The head of a robot's mast needs a dark front behind a turning phone holder. Datum: the sill of the head's opening, z = 0, and the seat plane behind the panel; depth counts forward.
- Outline: the head is 150 wide and ends at z = 362 with R35 corners. The sill reaches the mast's front, 31 ahead, where its corners are R30. From sill to seat plane the cover's edge curves with R25.
- Seats for the back: a cap, a plate round z = 206 and a tie at z = 46.
- At z = 206 a shaft turns in the middle. Its lug sweeps 24.5 mm radius, beside a fixed pin that reaches 25.
- A flange turns 5 mm ahead of the seat plane.
- A hanging phone sweeps 40 mm radius round an axis 62 ahead, down to z = 5.
- Behind it are an infrared depth camera at z = 338 and two radio antennas. Both must work through it.
- No visible fixings. 20 a year.

Radio rules out metal, and the camera needs infrared while people should see black. Black cast acrylic of a grade that passes infrared does all three.

With 5 mm between seat plane and flange, a 3 mm sheet leaves 2 mm of running clearance. It is laser-cut flat, then the foot is bent hot over a form, which suits 20 a year. The bend has 25 mm radius on the back, to follow the cover's edge, and 22 on the front.

The foot runs forward along the sill to the mast's front face, so no gap shows from above. Its upper side is at z = 3, which keeps it just under the hanging phone's sweep, with less than 2 mm to spare.

The hole for the shaft is 51 mm: 1 mm round the lug and 0.5 mm round the pin. Adhesive tape on the three seats holds the panel, so its face has no screws.

The part in CadQuery (millimetres):

```python
"""Panel. z = 0 is the sill; the seat plane is at y = -29, and forward is -y."""

import cadquery as cq

MAST_W = 150
MAST_FRONT = 90
MAST_SEAM = 150
MAST_BACK = 180
MAST_R = 30
HEAD_Z = 1117
TOP_Z = 1531
TOP_R = 35
PANEL_Y, PANEL_T, PANEL_Z, PANEL_R, PANEL_HOLE = 118, 3, 1169, 25, 51
PANEL_BACK = PANEL_Y + PANEL_T
GIMBAL_Z = 1375

# About the middle of the seam between the front and back covers.
mast_outline = (
    cq.Workplane("XY", origin=(0, MAST_FRONT - MAST_SEAM, 0))
    .box(MAST_W, MAST_BACK - MAST_FRONT, TOP_Z - PANEL_Z, centered=(True, False, False))
    .edges("|Z and <Y")
    .fillet(MAST_R)
)

# The head as seen from the front.
arch = (
    cq.Workplane("XY", origin=(0, 0, -1))
    .box(MAST_W, 2 * MAST_W, TOP_Z - PANEL_Z + 1, centered=(True, True, False))
    .edges("|Y and >Z")
    .fillet(TOP_R)
)

# All that lies in front of and above the panel's back, seen from the side; z = 0 is its foot.
panel_side = (
    cq.Workplane("XY", origin=(0, PANEL_BACK - MAST_SEAM - MAST_W, 0))
    .box(2 * MAST_W, MAST_W, TOP_Z - HEAD_Z, centered=(True, False, False))
    .edges(">Y and <Z")
    .fillet(PANEL_R)
)

room = panel_side.intersect(mast_outline).intersect(arch)
back = room.faces().filter(lambda f: f.normalAt().y > 0.5 or f.normalAt().z < -0.5)
sheets = [cq.Solid.makeSolid(face.thicken(-PANEL_T).Shells()[0]) for face in back.vals()]

gimbal_hole = (
    cq.Workplane("XZ", origin=(0, PANEL_Y - MAST_SEAM, GIMBAL_Z - PANEL_Z))
    .circle(PANEL_HOLE / 2)
    .extrude(-2 * PANEL_T)
)

result = cq.Workplane("XY").newObject(sheets).combine().cut(gimbal_hole)
```
